Each foot of a toy robot rolls on two driven wheels with one shaft between them. Design that shaft.

Positions are from the foot's middle plane. The wheels' hubs lie from 17 to 23 mm on both sides, and nothing may stick out beyond them. A driving gear with a 4.2 mm long bore sits from 9 to 13.2 mm. Plain plastic bearings carry the shaft from 13.5 to 16.7 mm on the gear's side, and at -16.7 mm on the other. Wheels and gear are acetal and get pressed on; their bores, and those of the bearings, will be sized to your shaft.

A stalled motor puts 0.13 N·m into the gear, and 18 N sideways. The robot may stand on one wheel with 10 N. Rooms are dry, but floors get mopped. The yearly need is 200,000.

Strength isn't what sizes this shaft. At 3 mm, the gear's 18 N and the wheel's 10 N bend it with at most about 100 N·mm, or 100 / 2.65 = 38 MPa, and the torque adds 130 / 5.3 = 25 MPa of shear. Soft steel bears several times that.

The grip in the plastic matters more. Over the gear's 4.2 mm bore, 130 N·mm loads the joint with 2.2 MPa at a diameter of 3 mm; at 2 mm it would be 4.9 MPa.

So it is plain 3 mm wire, cut and pointed on a heading machine, with no turning. Knurls are rolled where gear and wheels sit, and zinc plating keeps off rust. These knurls stand proud of the wire: the wheels' knurls have to pass through the bearings, and the gear has to come over one of them. So they are sized over the plated crests: 3.05 to 3.08 mm under the wheels, with bearings no tighter than 3.1 mm, and 3.13 to 3.16 mm under the gear, so that it still finds fresh plastic to bite. Their teeth run straight along the shaft, and the model shows them as plain bands of the middle sizes. It is 46 mm long and ends flush with the wheels' hubs. Both ends taper to 2.4 mm over 0.3 mm, so that they find the tight bores.

The model, in FreeCAD:

```python
"""Axle."""

import FreeCAD as App
import Part
from FreeCAD import Vector

PIN = 3
WHEEL_X = 17
WHEEL_WIDE = 6
KNURLS = [(0.4 - WHEEL_X - WHEEL_WIDE, -WHEEL_X, 3.065), (9, 13.2, 3.145), (WHEEL_X, WHEEL_X + WHEEL_WIDE - 0.4, 3.065)]  # from, to, diameter over the plated crests, within 0.015
UP = Vector(0, 0, 1)


def turned(profile):
    """A profile of (radius, z) revolved about the z axis."""
    points = [Vector(r, 0, z) for r, z in profile]
    face = Part.Face(Part.makePolygon(points + points[:1]))
    return face.revolve(Vector(0, 0, 0), UP, 360)


def shaft(d, low, high, knurls=()):
    """A length of wire with chamfered ends. Its straight knurls are drawn as plain bands over their crests."""
    bands = [p for a, b, crest in knurls for p in ((d / 2, a), (crest / 2, a + 0.1), (crest / 2, b - 0.1), (d / 2, b))]
    return turned([(0, low), (d * 0.4, low), (d / 2, low + d * 0.1), *bands, (d / 2, high - d * 0.1), (d * 0.4, high), (0, high)])


def make_axle():
    """Knurled under the gear and the two wheels."""
    return shaft(PIN, -WHEEL_X - WHEEL_WIDE, WHEEL_X + WHEEL_WIDE, KNURLS)


result = make_axle()
Part.show(result)
```
